Coils of 0.07 mm enamelled wire are wound straight on a small three-armed steel rotor core. One of these pieces at each end must keep the wire off the steel and hold the coil heads in.

- Core: 8 mm across, 5.95 mm long, hub 2.7 mm. Its arms are 1.7 mm wide and end in shoes 0.55 mm thick that span 96 degrees.
- On one end each arm has a peg, 0.7 mm across and 0.15 mm high, 2.6 mm from the axis.
- A film, 4.2 mm long, lines the middle of each slot.
- A 1.01 mm shaft passes through. Its knurl, 1.1 mm across, holds the core and ends flush with it, so only the plain shaft lies in the bore.
- At the rear, three commutator legs must be held at 60 degrees to the arms. They are 0.6 mm wide, reach from 1.13 to 1.55 mm off the axis and enter by 0.3 mm.
- The commutator's tangs start 2.1 mm from the core.
- The same piece should serve both ends. It spins at 13,000 rpm; 400,000 a year.

Thin walls and many small features point to an injection moulding. PA6 flows into 0.2 mm sections and is tough enough for winding.

The body is a 0.6 mm plate that follows the core's outline. Three skirts, 0.2 mm thick, reach 0.8 mm down into the slots, to within 0.1 mm of the film. They cover the sharp steel edges where the wire bends, and with 0.015 mm of clearance they also stop the piece from turning on the core.

At the end of each arm a cheek rises 1 mm above the plate and keeps the coil head from sliding outward. Its top is 1.6 mm from the core, clear of the tangs, and its outside radius of 3.84 mm stays within the rotor.

Three notches, 0.63 mm wide, take the commutator's legs. As the skirts fix the piece to the arms, the notches set the commutator's timing. Recesses 0.8 mm across clear the core's pegs. With notches and recesses in every piece, one mould serves both ends.

CAD program (CadQuery, mm):

```python
"""Insulator. An end plate on z = 0, with a cheek at the end of each arm; below it, three thin skirts reach into the slots."""

from math import cos, radians, sin
import cadquery as cq

play = 0.03
lead_in = 0.1


def polar(r, angle):
    return r * cos(radians(angle)), r * sin(radians(angle))


rotor_d, arms, arm_w, rotor_hub_d, shoe_t, shoe_span, lamination_r = 8, 3, 1.7, 2.7, 0.55, 96, 0.2
lock_r, lock_d, lock_h = 2.6, 0.7, 0.15  # a half-sheared peg on each arm locks a sheet to the next
knurl_d = 1.1
insulator_t, skirt_t, skirt_l, skirt_gap = 0.6, 0.2, 0.8, 0.015  # skirts in the slots clock each insulator, and hold the wire off the steel
leg_from, leg_to, leg_w, leg_l = 1.1, 1.55, 0.6, 0.3  # the commutator's three legs enter notches in the insulator, and set its timing
coil_end_t = 1
lining = skirt_gap + skirt_t
coil_to = rotor_d / 2 - shoe_t - lining


def sector(inner, outer, span, height):
    """A part of a ring, about +x, up from the bottom of the skirts."""
    return (
        cq.Workplane("XY", origin=(0, 0, -skirt_l))
        .moveTo(*polar(inner, -span / 2))
        .lineTo(*polar(outer, -span / 2))
        .threePointArc((outer, 0), polar(outer, span / 2))
        .lineTo(*polar(inner, span / 2))
        .threePointArc((inner, 0), polar(inner, -span / 2))
        .close()
        .extrude(height)
    )


def hub_and_arms(grown, height):
    """The core's hub and arms, up from the bottom of the skirts; grown, they stand so much further into the slots."""
    bottom = cq.Workplane("XY", origin=(0, 0, -skirt_l))
    body = bottom.circle(rotor_hub_d / 2 + grown).extrude(height)
    arm = bottom.box(coil_to + insulator_t / 2, arm_w + 2 * grown, height, centered=(False, True, False))
    for i in range(arms):
        body = body.union(arm.rotate((0, 0, 0), (0, 0, 1), i * 360 / arms))
    return body


# the plate and the skirts in one, with the cheeks
part = hub_and_arms(lining, skirt_l + insulator_t)
cheek = sector(coil_to, coil_to + insulator_t, shoe_span, skirt_l + insulator_t + coil_end_t)
for i in range(arms):
    part = part.union(cheek.rotate((0, 0, 0), (0, 0, 1), i * 360 / arms))

# room for the core between the skirts; the ring clears all that is outside them
ring = (
    cq.Workplane("XY", origin=(0, 0, -skirt_l))
    .circle(rotor_d)
    .circle(rotor_d / 2 - shoe_t - skirt_gap)
    .extrude(skirt_l)
)
core = (
    hub_and_arms(skirt_gap, skirt_l)
    .union(ring)
    .edges("|Z")
    .filter(lambda e: rotor_hub_d < e.Center().Length < rotor_d / 2)
    .fillet(lamination_r)
)
part = part.cut(core)

bore = cq.Workplane("XY", origin=(0, 0, -skirt_l)).circle(knurl_d / 2).extrude(2 * skirt_l + insulator_t)
locks = (
    cq.Workplane("XY")
    .polarArray(lock_r, 0, 360, arms)
    .circle((lock_d + lead_in) / 2)
    .extrude(lock_h + play)
)
notches = (
    cq.Workplane("XY", origin=(0, 0, insulator_t))
    .polarArray(leg_from + leg_to / 2, 180 / arms, 360, arms)
    .rect(leg_to, leg_w + play)
    .extrude(-(leg_l + play))
)

result = part.cut(bore).cut(locks).cut(notches)
```
